Design the piston of a small double-acting gripper cylinder: 16 mm bore, hard anodised, 0.6 MPa on either side, 90 cycles a minute, grease once. We build 1,500 a year.

Measure back from the cylinder's floor with the piston fully forward against it. The 5.94 mm rod ends 3 mm back and has an M3 thread. The bolt has a 5.9 mm head, 3.5 mm high, with a 4.3 x 1 O-ring in its side, and a shank 7 mm long that should enter the rod by 5 mm; it clamps with 1,500 N. A 1.5 mm air hole, centred 3.8 mm back, must stay open to the rod side. The rear cap leaves 10.7 mm for the piston's length.

It carries a 16 x 12 x 1.7 seal and a split magnet ring, 15.5 x 10.5 x 3. A 9.2 mm funnel opens in the floor.

Everything here is round, so it is turned from 6061-T6 bar in two chuckings and hard anodised for the sliding land.

The length is 10 mm. From the rear come the seal groove, a bearing land 2.2 mm wide and 15.85 mm across, and the magnet groove. The rims beside them are only 15 mm across. With the piston forward, the land ends just behind the air hole, so closing air flows round the magnet and the smaller rim.

A 3 mm socket centres the rod. A 2 mm web is clamped between rod and bolt head. The head bears on about 13 mm², so 1,500 N gives some 115 MPa, which this alloy takes. The 6 mm bore behind the web squeezes the bolt's O-ring and has a lead-in for it.

A 12 mm nose, 0.6 mm high, meets the cylinder's floor outside the funnel.

The part in CadQuery (millimetres):

```python
"""Piston. Origin: the rear face."""

import cadquery as cq

LEAD_IN, LEAD_IN_L = 0.3, 0.5  # chamfer wherever a seal or a fit enters
ROD_D = 6
PISTON_L, PISTON_D, PISTON_RIM_D = 10, 15.85, 15
PISTON_NOSE_D, PISTON_NOSE_L = 12, 0.6
SEAL_AT, SEAL_GROOVE_W, SEAL_ROOT_D = 1, 2.2, 12
MAGNET_AT, MAGNET_GROOVE_W, MAGNET_ROOT_D = 5.4, 3.1, 10.5  # the land between seal and magnet bears on the bore
HOLLOW_D, HOLLOW_L = 9, 1  # in the rear face
SOCKET_L, PISTON_WEB, BOLT_HOLE_D = 3, 2, 3.4
BOLT_SEAT = PISTON_L - SOCKET_L - PISTON_WEB
HEAD_BORE_D = 6


def half_section(*corners):
    """The outline of a round piece, from (diameter, z) corners."""
    return cq.Workplane("XZ").polyline([(d / 2, z) for d, z in corners]).close()


seal_end, magnet_end, nose = SEAL_AT + SEAL_GROOVE_W, MAGNET_AT + MAGNET_GROOVE_W, PISTON_L - PISTON_NOSE_L
socket, c = PISTON_L - SOCKET_L, LEAD_IN
piston = half_section(
    (HOLLOW_D + 2 * c, 0), (PISTON_RIM_D - 2 * c, 0), (PISTON_RIM_D, c), (PISTON_RIM_D, SEAL_AT),
    (SEAL_ROOT_D, SEAL_AT), (SEAL_ROOT_D, seal_end), (PISTON_D, seal_end), (PISTON_D, MAGNET_AT - c), (PISTON_D - 2 * c, MAGNET_AT),
    (MAGNET_ROOT_D, MAGNET_AT), (MAGNET_ROOT_D, magnet_end), (PISTON_RIM_D, magnet_end), (PISTON_RIM_D, nose - c), (PISTON_RIM_D - 2 * c, nose),
    (PISTON_NOSE_D, nose), (PISTON_NOSE_D, PISTON_L - c), (PISTON_NOSE_D - 2 * c, PISTON_L),
    (ROD_D + 2 * c, PISTON_L), (ROD_D, PISTON_L - c), (ROD_D, socket), (BOLT_HOLE_D, socket), (BOLT_HOLE_D, BOLT_SEAT),
    (HEAD_BORE_D, BOLT_SEAT), (HEAD_BORE_D, HOLLOW_L + LEAD_IN_L), (HEAD_BORE_D + 2 * c, HOLLOW_L), (HOLLOW_D, HOLLOW_L), (HOLLOW_D, c),
).revolve(360, (0, 0), (0, 1))

result = piston
```
